A warehouse robot's steel base plate has ten openings that must be shut from below against dirt and hands; 300 closures are needed a year. Measured from the middle of the robot, with y toward the rear, eight openings lie within x ±225 and y −296 to 453, and two more at x ±273 to ±397, y −295 to −115. A camera looks down through a 90 mm hole at the origin. Screw tips stand up to 1 mm out of the plate at (±72, ±21), (−76, −123), (36, −123), (−59, 56), (−59, 72) and (±222, 388 and 413). Behind y = −90, keep within x ±255, clear of wheel gear. Ahead of that, keep within x ±407, clear of screw heads, and behind y = −326, where the front castors' openings begin. The plate's underside is 28 mm above the floor, and nothing may hang more than 5 mm below it. The part carries only its own weight and must come off for cleaning.

The pan only keeps things out, so thin sheet will do: 0.91 mm aluminium 5052, laser-cut flat and powder-coated. One T-shaped piece covers all ten openings. It is 810 mm wide at the front, where the two outer openings lie, and 478 mm wide behind y = −100, where the wheel gear needs the room.

Sheet this thin would sag and rattle if it were held only at its corners. Seventeen 4.5 mm holes for M4 screws follow the edges and the middle line. Sheet and button heads together take about 3 mm of the 5 mm below the plate.

Twelve 9 mm holes clear the screw tips, so the sheet lies flat against the plate. The camera has its 90 mm hole. The outline's corners are rounded at R6, and the edges of the underside are broken by 0.4 mm where a cleaner's hand meets them; this is cut but not drawn.

The part in build123d (millimetres):

```python
"""Floor pan. It keeps dirt and hands out of the bays, and clears the screws whose tips stand through the base plate.
x and y are the robot's; z = 0 is the pan's underside."""

from build123d import *

SIDES = (1, -1)
CORNERS = ((1, 1), (1, -1), (-1, 1), (-1, -1))
SHIM = 0.91
CLEAR = {3: 3.4, 4: 4.5, 5: 5.5, 6: 6.6, 8: 9, 10: 11}  # clearance holes, ISO 273 medium
BRIDGE_Y = 400
WEB_GLAND = (64, 66)
CODE_HOLE_D = 90
PAN_OUTLINE, PAN_T, PAN_RELIEF = [(405, -317), (405, -100), (239, -100), (239, 483)], SHIM, 9  # it shuts the bays' windows from below
PAN_SCREWS = [*((s * 232, y) for s in SIDES for y in (-308, -108, 82, 240, 468)), *((s * 396, y) for s in SIDES for y in (-308, -108)), *((0, y) for y in (-308, 240, 476))]
CHAIN_X = -45
CHAIN_Y = WEB_GLAND[0]
CHAIN_HOLES = [(-14, s * 8) for s in SIDES]
STRAP_W = 50
STRAP_FOOT_X = 222
BRIDGE_FOOT_X = 72
BRIDGE_W = 64
BOXES = {"Fuse": (56, 40, 28), "Contactor": (48, 46, 58), "Power block": (76, 44, 40), "Converter": (100, 50, 28), "Brake resistor": (100, 36, 25),
         "Charge fuse": (56, 40, 28), "Charge relay": (48, 40, 42)}
ON_BASE = {"Converter": (-20, -123), "Brake resistor": (-340, -398), "Charge fuse": (-140, 514), "Charge relay": (140, 514)}
EAR = 6  # from a body's end to its screw


def grid(x, y):
    return [(i * x, j * y) for i, j in CORNERS]


def both_sides(points):
    """A half outline, drawn upward at +X, with its mirror image."""
    return [*points, *((-x, y) for x, y in reversed(points))]


def rounded(points, r, grow=0):
    """An anticlockwise polygon, grown all round, with rounded corners."""
    grown = []
    for a, b, c in zip(points[-1:] + points, points, points[1:] + points[:1]):
        m, n = (Vector(q[1] - p[1], p[0] - q[0]).normalized() for p, q in ((a, b), (b, c)))
        grown.append(Vector(*b) + (m + n) * (grow / (1 + m.dot(n))))
    with BuildSketch() as sketch:
        Polygon(*[(p.X, p.Y) for p in grown], align=None)
        if r:
            fillet(sketch.vertices(), r)
    return sketch.sketch


def round_holes(points, d):
    """In the open sketch: round holes."""
    with Locations(*points):
        Circle(d / 2, mode=Mode.SUBTRACT)


STRAP_SCREWS = [(x, BRIDGE_Y + y) for x, y in grid(STRAP_FOOT_X, STRAP_W / 4)]
BRIDGE_SCREWS = grid(BRIDGE_FOOT_X, BRIDGE_W / 3)
EARS = {name: [(s * (size[0] / 2 + EAR), 0) for s in SIDES] for name, size in BOXES.items()}
EAR_SCREWS = [(x + u, y) for name, (x, y) in ON_BASE.items() for u, _ in EARS[name]]
CHAIN_SCREWS = [(CHAIN_X + x, CHAIN_Y + y) for x, y in CHAIN_HOLES]  # they hold the cable chain's end to the base plate
PAN_RELIEFS = [(x, y) for x, y in BRIDGE_SCREWS + EAR_SCREWS + CHAIN_SCREWS + STRAP_SCREWS if PAN_OUTLINE[0][1] < y < PAN_OUTLINE[-1][1]]

with BuildPart() as part:
    with BuildSketch():
        add(rounded(both_sides(PAN_OUTLINE), 6))
        round_holes([(0, 0)], CODE_HOLE_D)
        round_holes(PAN_SCREWS, CLEAR[4])
        round_holes(PAN_RELIEFS, PAN_RELIEF)
    extrude(amount=PAN_T)

result = part.part
```
